One motor unit of a spraying drone also carries a radar that looks straight down at the crop, and this part hangs it there. Measured from the arm tube's axis and the motor's, the unit's clamp has a flat side face 6.5 mm off centre, with three M4 screws 27.5 mm below the tube's axis at -34, -8 and +18 mm along the arm; these screws can be longer ones. The clamp's underside is at 32 mm. The radar weighs 80 g, is 86 x 56 mm, and takes four M3 screws from above at -48 and +28 mm along, ±23 mm across. It must stay level through the motor's vibration, outdoors. 2,000 are needed a year.

The three clamp screws are already there, so the mount borrows them and the clamp needs no new holes.

It is a tee: an upright web 4 mm thick against the clamp's side, and a level plate of 86 x 56 x 3 mm for the radar. The web stands inside the plate's outline. A bent sheet would have to be cut open there, so the tee is milled from 6061-T6 from above, its web is drilled from the side, and it is then anodised.

The web reaches 7 mm past the outer screws, and three screws in a row keep it from tilting along the arm. The plate's top lies 37 mm below the tube's axis. That leaves 5 mm under the clamp, and the heads of the radar's screws stand clear of it. At 80 g the load is slight even at several g; what the thickness buys is stiffness.

The model, in build123d:

```python
"""Altimeter mount. Tee that hangs the height radar from the clamp screws of one pod."""

from build123d import *

M3_CLEAR = 3.4
M4_CLEAR = 4.5
ALT_L = 86
ALT_W = 56
ALT_X = -10
ALT_TOP = -37
ALT_PLATE = 3
ALT_SCREWS = [(ALT_X + sx * 38, sy * 23) for sx in (-1, 1) for sy in (-1, 1)]
JAW_W = 13
JAW_Z = -27.5
JAW_SCREWS = (-34, -8, 18)
ADD = Mode.ADD
CUT = Mode.SUBTRACT


def outline(points, plane=Plane.XY, corner=0, inset=0):
    """A polygon, drawn in by inset, with rounded corners."""
    if sum(a[0] * b[1] - b[0] * a[1] for a, b in zip(points, points[1:] + points[:1])) < 0:
        points = points[::-1]
    with BuildSketch(plane) as sketch:
        Polygon(*points, align=None)
        if inset:
            offset(amount=-inset, kind=Kind.INTERSECTION)
        if corner:
            fillet(sketch.vertices(), corner)
    return sketch.sketch


def prism(points, low, high, plane=Plane.XY, corner=0, inset=0, mode=ADD, draft=0):
    """A polygon extruded from low to high along the plane's normal; with draft it narrows on the way."""
    extrude(outline(points, plane.offset(low), corner, inset), high - low, dir=plane.z_dir, taper=draft, mode=mode)


def slab(x0, x1, y0, y1, z0, z1, corner=0, plane=Plane.XY, mode=ADD):
    prism([(x0, y0), (x1, y0), (x1, y1), (x0, y1)], z0, z1, plane, corner, mode=mode)


def rod(d, start, end, mode=ADD):
    """A round boss, or with CUT a hole, between two points."""
    way = Vector(end) - Vector(start)
    add(Solid.make_cylinder(d / 2, way.length, Plane(Vector(start), z_dir=way)), mode=mode)


def posts(d, places, low, high, mode=ADD):
    """Upright bosses or holes."""
    add([Solid.make_cylinder(d / 2, high - low, Plane((x, y, low))) for x, y in places], mode=mode)


with BuildPart() as part:
    slab(ALT_X - ALT_L / 2, ALT_X + ALT_L / 2, -ALT_W / 2, ALT_W / 2, ALT_TOP - ALT_PLATE, ALT_TOP, 5)
    slab(JAW_SCREWS[0] - 7, JAW_SCREWS[-1] + 7, -JAW_W / 2 - 4, -JAW_W / 2, ALT_TOP, JAW_Z + 4.5)
    posts(M3_CLEAR, ALT_SCREWS, ALT_TOP - ALT_PLATE, ALT_TOP, CUT)
    for x in JAW_SCREWS:
        rod(M4_CLEAR, (x, -12, JAW_Z), (x, 0, JAW_Z), CUT)

result = part.part
```
